In a knitting head, 2,400 needles travel clockwise, seen from above, past 96 equal feeds at 1.28 m/s. At each feed a fixed cam must lift them 10 mm. Design that cam.

Heights count from the top of the cam ring, radii from the machine's axis.

- Butts reach out to radius 410.8. Their undersides run at 123 when down. Each drags with about 2 N.
- Needles must be fully up from 2 to 3.6 mm past the feed's middle, where they take the yarn. A second cam above then pushes them down at 50°, until 12 mm past the middle.
- The cylinder's surface turns at radius 407.4.
- The holder's face is at radius 412.03. It has an upright 60° dovetail groove, 10.1 mm wide at the neck, its bottom at 418.05.
- The seat is a ledge at height 3.

A feed spans 3.75°. Oil mist, lint, three shifts. 11,520 a year.

Wear decides the material, not load: about 13 needles climb at once, 26 N in all, but each needle strikes a cam 48 times a second. I use 100Cr6, hardened, and ground on track and sole.

The dovetail and the curved front are the same all the way up. At 11,520 a year a drawn bar of that section pays, sawn to length, so only the track has to be milled.

The front lies at radius 407.8, 0.4 mm off the cylinder, and carries 3 mm of each butt. The track climbs 10 mm over 14 mm of travel, about 35°, and stays level for 1.6 mm. It falls over 8.4 mm, parallel to the cam above. That makes 24 mm within a cam 26.5 mm wide, which leaves 0.2 mm to its neighbour.

The sole stands on the ledge, so the height of the track depends on one ground length.

The part in build123d (millimetres):

```python
"""Raising cam. Stands on the cam ring in the holder's dovetail; x points outward through the feed's middle, and the needles travel toward -y"""

from math import cos, radians, sin, tan
from build123d import *

FEEDS = 96
NEEDLE_R = 32 * 25.4 / 2
FEED_A = 360 / FEEDS
CYLINDER_R = NEEDLE_R + 1
REGISTER_H = 3
CAM_R = CYLINDER_R + 0.4
CAM_BACK = 412
CAM_GAP = 0.2
BOX_R = 467
BOX_H = 170
NEEDLE_BUTT_Z = 123
NEEDLE_LIFT = 10
NEEDLE_WAVE = [(-14, 0), (-12, 0), (-3.6, NEEDLE_LIFT), (-2, NEEDLE_LIFT), (12, 0), (14, 0)]  # the needles come from +y: up at 35 degrees, down at 50
UP = (0, 0, 1)
OUT = (1, 0, 0)
LEFT = (0, 1, 0)
CUT = Mode.SUBTRACT


def polar(r, angle, aside=0):
    a = radians(angle)
    return r * cos(a) - aside * sin(a), r * sin(a) + aside * cos(a)


def way(place, direction):
    return tuple((place * Pos(*direction)).position - place.position)


def outline(corners, plane=Plane.XY):
    """A sketch through corners (u, v) or (u, v, radius)."""
    clockwise = sum((b[0] - a[0]) * (b[1] + a[1]) for a, b in zip(corners, corners[1:] + corners[:1])) > 0
    with BuildSketch(plane) as sketch:
        Polygon(*[c[:2] for c in corners[::-1 if clockwise else 1]], align=None)
        for u, v, radius in (c for c in corners if len(c) == 3):
            fillet(sketch.vertices().sort_by_distance((u, v, 0))[0], radius)
    return sketch.sketch


def prism(corners, axis, start, end, mode=Mode.ADD):
    """Extrudes corners (y, z) along X, (x, z) along Y or (x, y) along Z."""
    plane, direction = {"X": (Plane.YZ.offset(start), OUT), "Y": (Plane.XZ.offset(-start), LEFT), "Z": (Plane.XY.offset(start), UP)}[axis]
    extrude(outline(corners, plane), end - start, dir=direction, mode=mode)


def block(x0, x1, y0, y1, z0, z1, mode=Mode.ADD):
    with Locations(((x0 + x1) / 2, (y0 + y1) / 2, (z0 + z1) / 2)):
        Box(abs(x1 - x0), abs(y1 - y0), abs(z1 - z0), mode=mode)


def turned(corners, mode=Mode.ADD, at=Location(), arc=360):
    """Revolves corners (r, z) about the z axis of a place."""
    revolve(at * outline(corners, Plane.XZ), Axis(at.position, way(at, UP)), arc, mode=mode)


def steps(z, *stages, bore=0):
    """The profile of a stepped round piece that starts at z: (diameter, up to z) for each step."""
    corners = [(bore / 2, z)]
    for d, top in stages:
        corners += [(d / 2, z), (d / 2, top)]
        z = top
    return corners + [(bore / 2, z)]


def feed_sector(inner, outer, gap):
    return [polar(r, s * FEED_A / 2, -s * gap / 2) for r, s in ((inner, -1), (outer, -1), (outer, 1), (inner, 1))]


def dovetail(play):
    """60 degrees, behind the cams."""
    neck, depth = 5 + play, 6 + play
    wide = neck + depth / tan(radians(60))
    return [(CAM_BACK, -neck), (CAM_BACK + depth, -wide), (CAM_BACK + depth, wide), (CAM_BACK, neck)]


def beyond_track(wave, z, end):
    """What is cut away, from one flank of a cam track up or down to that height."""
    return [(y, z + rise) for y, rise in wave] + [(wave[-1][0], end), (wave[0][0], end)]


def cam_blank(z0, z1):
    prism(feed_sector(CAM_R - 2, CAM_BACK + 2, CAM_GAP), "Z", z0, z1)
    block(CAM_BACK, CAM_BACK + 5, -20, 20, z0, z1, CUT)
    prism(dovetail(0), "Z", z0, z1)
    turned(steps(z0, (2 * CAM_R, z1)), CUT, Rot(0, 0, 180))


with BuildPart() as p:
    cam_blank(REGISTER_H, BOX_H)
    prism(beyond_track(NEEDLE_WAVE, NEEDLE_BUTT_Z, BOX_H), "X", NEEDLE_R - 2, BOX_R, CUT)

result = p.part
```
